Disinfectant runs by gravity into a shallow basin, and a float shuts it off by lifting a soft pad against the mouth of this pipe. Heights are from the basin's floor, in mm.

- The pipe comes up through the floor in a compression gland for 1/4 inch tube, which reaches from −8 to 19.
- Below the gland a hose of 6 mm bore is pushed on and clipped; it needs about 11 of pipe.
- The float's axis is 38 to one side of the gland's. Its pad, 14 across, looks up and must be stopped at 49.
- The tank's underside is at 76.
- Flow up to 3 L/h, under a head of up to 250 mm.
- The pipe must swing aside when the gland is slack, so that the float can be lifted out.
- Always wet with dilute hydrogen peroxide or hypochlorous acid. 500 a year.

The liquid has to go up, across and down again within 76 mm of height, and the end must hold still as a valve seat. A bent metal tube does this in one piece. 316 stainless stands dilute peroxide, and is to be tested in hypochlorous acid, which can pit it; the gland fixes the outside at 6.35 mm, and a 1 mm wall resists collapse in the tight bends.

- The mouth points down at 49 mm, cut square as a seat. Its 4.35 mm bore has 15 mm², so a 250 mm head pushes on the pad with under 0.04 N, which a small float easily holds.
- Two bends of 11 mm radius lie in one plane, 38 mm apart leg to leg. The crown's top reaches 73 mm, 3 mm below the tank.
- A straight 10 mm before the mouth keeps the seat clear of the bend's distortion.
- The lower end runs to −20.5 mm, which leaves 12.5 mm of pipe below the gland, enough for the hose's 11.

The upright leg is straight through the gland, so the pipe turns in it.

The part in build123d (millimetres):

```python
"""Feed pipe."""

from build123d import *

SHELF_Z = 502
MOULD_WALL = 2.5
BASIN_H = 82
VALVE = (-84, 76)
WELL = (0, VALVE[1])
REST_H = 16
FLOAT_H = 26
PAD_H = 2
FLOAT_LIFT = 5
FEED = (38, VALVE[1])
PIPE_D = 6.35
PIPE_WALL = 1
PIPE_BEND = 11
PIPE_LEG = 10
PIPE_Z = 402
FLOOR_Z = SHELF_Z - BASIN_H + MOULD_WALL
NOZZLE_Z = FLOOR_Z + REST_H + FLOAT_H + PAD_H + FLOAT_LIFT


def pipe_corners():
    """Up from under the basin at z = 0, across, and down to the float's pad."""
    nozzle, over = NOZZLE_Z - PIPE_Z, WELL[0] - FEED[0]
    crown = nozzle + PIPE_LEG + PIPE_BEND
    return (0, 0, 0), (0, 0, crown), (over, 0, crown), (over, 0, nozzle)


def hose(size, *corners, bend=30):
    """Starts upright, at the first corner."""
    with BuildPart() as tube:
        with BuildLine():
            FilletPolyline(*corners, radius=bend) if len(corners) > 2 else Line(*corners)
        with BuildSketch(Plane(corners[0])):
            Circle(size[1] / 2)
            Circle(size[0] / 2, mode=Mode.SUBTRACT)
        sweep()
    return tube.part


result = hose((PIPE_D - 2 * PIPE_WALL, PIPE_D), *pipe_corners(), bend=PIPE_BEND)
```
